This part centres two KF50 vacuum flanges, sets the gap between them and carries a seal and a screen; 3,000 are needed a year. Measured from the joint's mid-plane and axis, the flange faces stop at ±1.95 mm, each with a recess 52.2 mm across and 2.5 mm deep, while an FKM O-ring, 54.1 mm inside with a 5.33 mm cord, must sit round the outside at 1 to 5% stretch, backed against atmospheric pressure. A 304 wire-cloth disc, 49.6 ± 0.2 mm across and 0.31 mm thick with 0.15 mm wires, rests with its underside on the mid-plane and must be fixed all round, leaving at least 42 mm clear and passing on up to 18 N towards the lower flange, in vacuum with air, nitrogen or argon at -20 to 150 °C.

The body has to locate, stop, seal and carry the screen, so its working diameters must be concentric. I turn it from 304 tube in one chucking; 304 also welds to the cloth and needs no plating.

- **Lips:** 52 mm across for 0.1 mm of radial play, and 2.05 mm high, so they clear the recess floors by 0.45 mm.
- **Web:** 3.9 mm thick, as the metal stop, and 56 mm across.
- **Groove:** 54.7 mm at the root, which stretches the O-ring 1.1%. Its 2.65 mm radius cradles the cord and leaves 0.2 mm lands.
- **Ledge:** at mid-height, between bores of 50 and 46.3 mm. The largest disc, 49.8 mm, still lies flat inside the 0.1 mm corner radius when it is centred. The smallest laps the flat by 0.95 mm even when pushed to one side.
- **Ledge edge:** a 0.3 mm radius, so the loaded wires bend over it without being notched.

Small chamfers lead the lips into the flanges and the disc into its bore.

The part in CadQuery (millimetres):

```python
"""Ring body. z = 0 is the end of the lower lip; the joint's mid-plane is at z = 4."""

import cadquery as cq

LIP_D = 52  # ISO 2861 DN50: enters the flange's recess of 52.2 x 2.5
WEB_T = 3.9  # ISO 2861: the stop between the flange faces
HEIGHT = 8
WEB_D = 56
BORE_D = 50
CLEAR_D = 46.3
LEDGE_Z = 4  # the step between the bores carries the screen
LIP_CHAMFER = 0.2  # leads the lip into the flange
BORE_CHAMFER = 0.3
LIP_ROOT_R = 0.1  # stays inside the lip's play, so that the flange reaches the web
LEDGE_ROOT_R = 0.1  # clears the screen's edge
LEDGE_EDGE_R = 0.3  # the loaded screen bends over it without being notched
GROOVE_D = 54.7  # root of the O-ring's seat
GROOVE_R = 2.65  # cradles the cord and leaves a land of 0.2 each side
MID_Z = HEIGHT / 2
LIP_H = (HEIGHT - WEB_T) / 2

# Lips and web
web = cq.Workplane("XY").workplane(offset=LIP_H).circle(WEB_D / 2).extrude(WEB_T)
body = cq.Workplane("XY").circle(LIP_D / 2).extrude(HEIGHT).union(web)

# Counterbore for the screen
body = (
    body.faces(">Z")
    .workplane(origin=(0, 0, HEIGHT))
    .cboreHole(CLEAR_D, BORE_D, HEIGHT - LEDGE_Z)
)

# O-ring groove
groove = (
    cq.Workplane("XZ")
    .moveTo(GROOVE_D / 2 + GROOVE_R, MID_Z)
    .circle(GROOVE_R)
    .revolve(360, (0, 0, 0), (0, 1, 0))
)
body = body.cut(groove)


def corners(d, *heights):
    return lambda e: (
        e.geomType() == "CIRCLE"
        and abs(e.radius() - d / 2) < 1e-3
        and any(abs(e.Center().z - z) < 1e-3 for z in heights)
    )


body = body.edges().filter(corners(LIP_D, 0, HEIGHT)).chamfer(LIP_CHAMFER)
body = body.edges().filter(corners(CLEAR_D, 0)).chamfer(BORE_CHAMFER)
body = body.edges().filter(corners(BORE_D, HEIGHT)).chamfer(BORE_CHAMFER)
body = body.edges().filter(corners(LIP_D, LIP_H, HEIGHT - LIP_H)).fillet(LIP_ROOT_R)
body = body.edges().filter(corners(BORE_D, LEDGE_Z)).fillet(LEDGE_ROOT_R)
body = body.edges().filter(corners(CLEAR_D, LEDGE_Z)).fillet(LEDGE_EDGE_R)

result = body
```
